- Needed: the top and four walls of the sealed electronics box under a field rover's deck, open below. Two a year, IP54, outdoors.
- Hangs from four M8 screws at ±120 across and ±125 mm along from the box's centre. A plate of 290 x 345 mm with the electronics hangs inside on the same screws. On each screw, aluminium spacers of 20 mm diameter clamp the box's top from above and below.
- The electronics reach 100 mm below the top; cables need about as much again.
- A rim and lid of about 1.2 kg join the lower edge.
- Rear wall: a connector panel of 177 x 65 mm, centred 56 mm left of the middle and 55 mm below the top, with M4 screws on 167 x 50 mm and two more 55 mm apart above each other at its middle.
- Cable entries with an 84 x 34 mm window and M4 screws 98 mm apart: each side wall, 35 mm ahead of centre and 143 mm down; front wall, at the middle, 93 mm down.
- Front wall: an M12 vent, 110 mm to the right and 141 mm down.

Two boxes a year with many cut-outs suit laser-cut sheet: every window and hole is cut flat, then four walls are folded. 5052-H32 at 2 mm folds over a 2 mm inside radius and welds well.

The shell is 345 x 400 mm, which leaves room round the plate for leads to turn. Walls of 195 mm give the electronics their 100 mm and the cables the rest.

The end walls cover the edges of the side walls, with a 0.5 mm seam at each corner. Welding closes the seams and corner reliefs, which IP54 needs.

The four 9 mm hanger holes are in the top. Left dry they miss IP54: 0.5 mm stays open round each 8 mm screw, and the spacers bear metal on metal, so water can run down the screws to the electronics. At assembly each hole is therefore filled with neutral-cure silicone round its screw, with a 3 mm bead under both spacers. The box goes up with its screws already through the top and their tips wiped clean. They are tightened while the silicone is wet, so that the spacers still bear on metal. Whenever the box has been taken down, the holes are cleaned and sealed anew. The connector window is only 154 x 36 mm, set 3 mm below the panel's centre, so the panel overlaps it all round for sealant. The vent gets a 12.2 mm hole.

The shell weighs about 2.2 kg. With rim and lid, a fivefold jolt puts some 42 N on the sheet at each screw.

CAD program (build123d, mm):

```python
"""Box shell. Folded with its walls along +z; it hangs upside down.

The origin is the middle of the top's outer face; y points forward and x to the rover's left.
The constants give places on the rover: x to the right, y forward, z up from the floor.
"""

from build123d import *

CLEAR = {3: 3.4, 4: 4.5, 5: 5.5, 6: 6.6, 8: 9}
SHEET_T = BEND_R = 2
BEND_OUT = SHEET_T + BEND_R
SEAM = 0.5
BOX_W = 345
BOX_TOP = 751
BOX_L, BOX_Y = 400, -435
BOX_RIM_Z = 552
BOX_H = BOX_TOP - BOX_RIM_Z - BEND_OUT
HANGER_X = 120
HANGER_Y = 125
CONNECTOR_AT = (-56, 696)
CONNECTOR_SCREWS = (167, 50)
CONNECTOR_WINDOW, CONNECTOR_MIDDLE_SCREWS = (154, 36), 55
ENTRY_WINDOW = (84, 34)
ENTRY_SCREWS = 98
ENTRY_Y, ENTRY_Z, VENT_AT, VENT_HOLE = -400, 608, (110, 610), 12.2
DOWN = (Align.CENTER, Align.CENTER, Align.MAX)
CUT = Mode.SUBTRACT
X, Y, Z = Vector(1, 0, 0), Vector(0, 1, 0), Vector(0, 0, 1)


def facing(origin, way, x_dir=None):
    """A place at origin whose z points along way."""
    return Plane(origin=origin, x_dir=x_dir, z_dir=way).location


def corners(w, l, z=0, way=Z):
    return [facing((x, y, z), way) for x in (-w / 2, w / 2) for y in (-l / 2, l / 2)]


def drilled(d, depth, *places):
    with Locations(*places):
        Cylinder(d / 2, depth, align=DOWN, mode=CUT)


def folded_tray(w, l, h):
    """A sheet with four flanges bent up. The end flanges (at +-y) cover the edges of the side flanges."""
    for plane, span, run, reach in ((Plane.XZ, w, l, l - 2 * (SHEET_T + SEAM)), (Plane.YZ, l, w, w)):
        with BuildSketch(plane) as channel:
            with Locations((0, h)):
                RectangleRounded(span, 2 * h, BEND_OUT)
                RectangleRounded(span - 2 * SHEET_T, 2 * (h - SHEET_T), BEND_R, mode=CUT)
                Rectangle(span, h, align=(Align.CENTER, Align.MIN), mode=CUT)
        extrude(channel.sketch, run / 2 - BEND_OUT, both=True)
        with BuildSketch(plane) as wings:
            with Locations(*[(side * (span - SHEET_T) / 2, h) for side in (-1, 1)]):
                Rectangle(SHEET_T, h - BEND_OUT - SHEET_T, align=(Align.CENTER, Align.MAX))
        extrude(wings.sketch, reach / 2, both=True)


def window(w, h, depth, *places):
    """A cut-out with rounded corners, sunk from each place."""
    for place in places:
        with BuildSketch(Plane(place)) as opening:
            RectangleRounded(w, h, 2)
        extrude(opening.sketch, -depth, mode=CUT)


BOX = Pos(0, BOX_Y, 0)
SHELL = BOX * Pos(0, 0, BOX_TOP) * Rot(0, 180, 0)
REAR_WALL = facing((0, BOX_Y - BOX_L / 2, 0), -Y, X)
CONNECTORS = REAR_WALL * Pos(*CONNECTOR_AT)
ENTRIES = {0: facing((BOX_W / 2, ENTRY_Y, ENTRY_Z), X, Y), 1: facing((-BOX_W / 2, ENTRY_Y, ENTRY_Z), -X, -Y), 2: facing((0, BOX_Y + BOX_L / 2, ENTRY_Z + 50), Y, -X)}
VENT = facing((VENT_AT[0], BOX_Y + BOX_L / 2, VENT_AT[1]), Y, X)
CONNECTOR_BOLTS = corners(*CONNECTOR_SCREWS) + [Pos(0, side * CONNECTOR_MIDDLE_SCREWS / 2) for side in (-1, 1)]
ENTRY_BOLTS = [Pos(side * ENTRY_SCREWS / 2, 0) for side in (-1, 1)]

# The corner seams and reliefs of shell and rim are welded shut and dressed; they are drawn open, as folded
# The hanger holes are sealed with silicone at assembly, round their screws and under the spacers
own = SHELL.inverse()
with BuildPart() as piece:
    folded_tray(BOX_W, BOX_L, BOX_H)
    drilled(CLEAR[8], SHEET_T, *corners(2 * HANGER_X, 2 * HANGER_Y, SHEET_T))
    window(*CONNECTOR_WINDOW, SHEET_T, own * CONNECTORS * Pos(0, -3))
    drilled(CLEAR[4], SHEET_T, *[own * CONNECTORS * spot for spot in CONNECTOR_BOLTS])
    window(*ENTRY_WINDOW, SHEET_T, *[own * entry for entry in ENTRIES.values()])
    drilled(CLEAR[4], SHEET_T, *[own * entry * bolt for entry in ENTRIES.values() for bolt in ENTRY_BOLTS])
    drilled(VENT_HOLE, SHEET_T, own * VENT)

result = piece.part
```
